Three rectangular plug sockets bring power, encoder and signal lines into a robot's base, and this part carries them over a window 420 mm wide and 160 mm high in the base's flat rear wall. From the window's centre, the wall has eight M6 threads at 75 and 225 mm to each side and 93 mm above and below, and it is flat for 270 mm to each side and 110 mm up and down; each socket needs an opening of 35 × 86 mm and four M4 screws on 32 × 103 mm that reach 4 mm into the part, and covers 43 × 113 mm. Plugs are pushed in and levered out by gloved hands, which need 30 mm between sockets, in a shop with oil mist; 150 robots a year take one each.

The plate must be stiff enough for plugs to be levered out, and must hold the socket screws without loose nuts behind it. I take 4 mm S235, cut by laser, and tap the M4 holes straight into it. Four millimetres give 4 / 0.7 = 5.7 turns of thread; 2 mm sheet would give fewer than three.

At 490 × 210 mm the plate overlaps the window by 35 mm at the sides and 25 mm above and below, so the wall's threads lie well inside its edge. The sockets stand upright at a pitch of 80 mm, which leaves 80 − 43 = 37 mm between them for a glove. Their openings have 3 mm corners.

Hands work close to this plate, so its outline is chamfered by 0.5 mm on both faces and its corners are rounded to 10 mm. Paint protects it from the oil mist.

The model, in CadQuery:

```python
"""Connector plate."""

import cadquery as cq


def corners(u, v, about=(0, 0)):
    return [(about[0] + a * u, about[1] + b * v) for a, b in ((1, 1), (-1, 1), (-1, -1), (1, -1))]


edge_break = 0.5
clear_of = {3: 3.4, 4: 4.5, 5: 5.5, 6: 6.6, 8: 9, 10: 11, 12: 13.5, 16: 17.5, 20: 22}
plate_size, plate_t = (490, 210), 4
plate_spots = [(y, z) for y in (-225, -75, 75, 225) for z in (-93, 93)]
socket_spots = [(y, 0) for y in (0, -80, 80)]
socket_cut = (35, 86)

socket_screw_spots = [spot for at in socket_spots for spot in corners(16, 51.5, at)]

plate = (
    cq.Workplane("XY")
    .box(*plate_size, plate_t, centered=(True, True, False))
    .edges("|Z")
    .fillet(10)
    .faces("|Z")
    .edges()
    .chamfer(edge_break)
    .faces(">Z")
    .workplane(origin=(0, 0, plate_t))
    .pushPoints(plate_spots)
    .hole(clear_of[6])
    .faces(">Z")
    .workplane(origin=(0, 0, plate_t))
    .pushPoints(socket_screw_spots)
    .hole(4)
)

socket = cq.Workplane("XY").box(*socket_cut, 4 * plate_t).edges("|Z").fillet(3)
for x, y in socket_spots:
    plate = plate.cut(socket.translate((x, y, 0)))

result = plate
```
